- A pool robot's roller shaft drives the far track through this gear when going forward, and must let go of it in reverse.
- It meshes with a 56-tooth ring gear, module 2, 20°, centres 42 mm apart, at 4 to 1.
- Support: a plain bush, 16 mm bore, 12 mm long. Its outer face is the datum; the ring gear starts 1 mm outside it.
- The shaft passes through with a round end of 9.9 mm and stops 3 mm outside the datum. A screwed 15 mm washer there keeps the gear, which must stay free to turn.
- Drive comes from a sprung dog that turns with the shaft, clockwise going forward, seen from outside the robot. Its end face lies 20 mm inboard of the datum and carries six saw teeth, 2.2 mm high, 15.2 mm across. The dog can back off by their height. Its hexagonal bore, 11.9 mm across corners, has a corner at each upright face.
- Peak torque 3 N m. Runs in pool water, ungreased.
- 30,000 needed yearly.

The gear has two jobs: it carries a track's drive one way and turns free the other. Both fit in one acetal moulding, which runs wet without grease.

Fourteen teeth give the ratio and the centres; they are 12 mm wide. The journal, 15.65 mm in diameter, runs through the bush and on to the dog, where its end has six saw teeth, 2.2 mm high. Their upright faces take the drive. Their slopes, at about 35°, push the dog back in reverse.

At 3 N m the saw teeth carry 3,000 / 6.8 = 441 N together, or 74 N each. Their upright faces are 2.4 mm wide and 2.2 mm high, but the corners of the dog's bore leave only 1.6 mm of that width in contact. The pressure is 74 / (1.6 × 2.2) = 21 MPa, about a third of acetal's yield stress of some 65 MPa.

The bore is round, 10.1 mm at its waist, so the gear turns on the 9.9 mm shaft. A 17 mm well takes washer and screw head, and its floor lies 0.3 mm short of the shaft's end, so the screw can't clamp the gear.

The model, in build123d:

```python
"""Clutch pinion. Runs free on the shaft's round end; the dog drives the saw teeth on the end of its journal.

z runs outward; the bush's outer face, the datum, is at z = 13.
"""

import math
from build123d import *

DRAFT = 0.6
MODULE = 2
PINION_TEETH = 14
PINION_X, PINION_HUB, PINION_FACE, PINION_FLOOR, PINION_WELL = 130, 13.3, 12, 15.7, 17
JOURNAL = 16
JOURNAL_PLAY = 0.35
CLUTCH_X, CLUTCH_D, CLUTCH_SHAFT, CLUTCH_TEETH, CLUTCH_LIFT = 123, 15.6, 9.9, 6, 2.2
CLUTCH_FOOT = CLUTCH_X + CLUTCH_LIFT - PINION_X


def lean(length, angle=DRAFT):
    return abs(length) * math.tan(math.radians(angle))


def polar(radius, angle):
    return radius * math.cos(math.radians(angle)), radius * math.sin(math.radians(angle))


def figure(*points):
    """A polygon; a third number rounds that corner."""
    with BuildSketch() as sketch:
        Polygon(*(p[:2] for p in points), align=None)
        for x, y, radius in (p for p in points if len(p) == 3):
            fillet(sketch.vertices().sort_by_distance((x, y, 0))[0], radius)
    return sketch.sketch


def prism(outline, start, end, on=Plane.XY):
    with BuildPart() as solid:
        with BuildSketch(on.offset(start)):
            add(outline)
        extrude(amount=end - start)
    return solid.part


def lofted(*sections, on=Plane.XY, ruled=True):
    """Through sections (outline, height) or (outline, plane)."""
    with BuildPart() as solid:
        for outline, place in sections:
            with BuildSketch(place if isinstance(place, Plane) else on.offset(place)):
                add(outline)
        loft(ruled=ruled)
    return solid.part


def spun(*points, at=(0, 0), on=Plane.XY):
    """A section (radius, height) turned about the plane's normal."""
    with BuildPart() as solid:
        with BuildSketch(Plane.XZ):
            add(figure(*points))
        revolve(axis=Axis.Z)
    return solid.part.moved(on.location * Location(at))


def peg(diameter, start, end, at=(0, 0), draft=DRAFT, on=Plane.XY):
    return spun((0, start), (diameter / 2, start), (diameter / 2 - lean(end - start, draft), end), (0, end), at=at, on=on)


def gear_outline(teeth, root, tip, thinner):
    """Involute teeth of 20 degrees, one on +x; thinner comes off every flank, root and tip."""
    pitch = MODULE * teeth / 2
    base = pitch * math.cos(math.radians(20))

    def flank(radius):
        roll = math.acos(min(base / radius, 1))
        involute = math.tan(math.radians(20)) - math.radians(20) - math.tan(roll) + roll
        return math.degrees((math.pi * MODULE / 4 - thinner * 1.1) / pitch + involute)

    radii, edges, step = (root - thinner, pitch, tip - thinner), [], 360 / teeth
    for k in range(teeth):
        rising = [polar(r, k * step - flank(r)) for r in radii]
        falling = [polar(r, k * step + flank(r)) for r in reversed(radii)]
        edges += [Edge.make_three_point_arc(*rising), Edge.make_line(rising[-1], falling[0]), Edge.make_three_point_arc(*falling),
                  Edge.make_line(falling[-1], polar(radii[0], (k + 1) * step - flank(radii[0])))]
    return Face(Wire(edges))


def waisted(section, start, end, waist):
    """A bore that fits at its waist and opens by its draft toward both ends."""
    return lofted(*((section(0.04 + lean(z - waist)), z) for z in (start, waist, end)))


def crown(way):
    """Saw teeth on z = 0 that point up (1) or down (-1). Turning clockwise, the first kind drives the second; the other way it rides over it."""
    tooth = figure((0, -way), (0, way * CLUTCH_LIFT), (way * 0.5, way * CLUTCH_LIFT), (way * 3.7, 0), (way * 3.7, -way))
    with BuildPart() as teeth:
        with PolarLocations(0, CLUTCH_TEETH):
            add(prism(tooth, 3, CLUTCH_D, Plane.YZ))
        add(spun((CLUTCH_SHAFT / 2 - 0.3, -3), (CLUTCH_D / 2 - 0.2, -3), (CLUTCH_D / 2 - 0.2, 3), (CLUTCH_SHAFT / 2 - 0.3, 3)), mode=Mode.INTERSECT)
    return teeth.part


bore = lambda play: Face(Wire.make_circle(CLUTCH_SHAFT / 2 + 0.06 + play))
foot = CLUTCH_FOOT
toothed = True

pitch, top, r = MODULE * PINION_TEETH / 2, PINION_HUB + PINION_FACE, (JOURNAL - JOURNAL_PLAY) / 2
with BuildPart() as gear:
    add(lofted(*((gear_outline(PINION_TEETH, pitch - 1.2 * MODULE, pitch + MODULE, 0.05 + lean(z - PINION_HUB)), z) for z in (PINION_HUB, top))))
    add(spun((0, foot), (r - (0.15 if toothed else 0.5), foot), (r, foot + 0.5), (r, PINION_HUB), (0, PINION_HUB)))
    if toothed:
        with Locations((0, 0, foot)):
            add(crown(-1))
    add(peg(PINION_WELL, PINION_FLOOR, top + 1, draft=-1), mode=Mode.SUBTRACT)
    add(waisted(bore, foot - 3, top, PINION_FLOOR / 2), mode=Mode.SUBTRACT)

result = gear.part
```
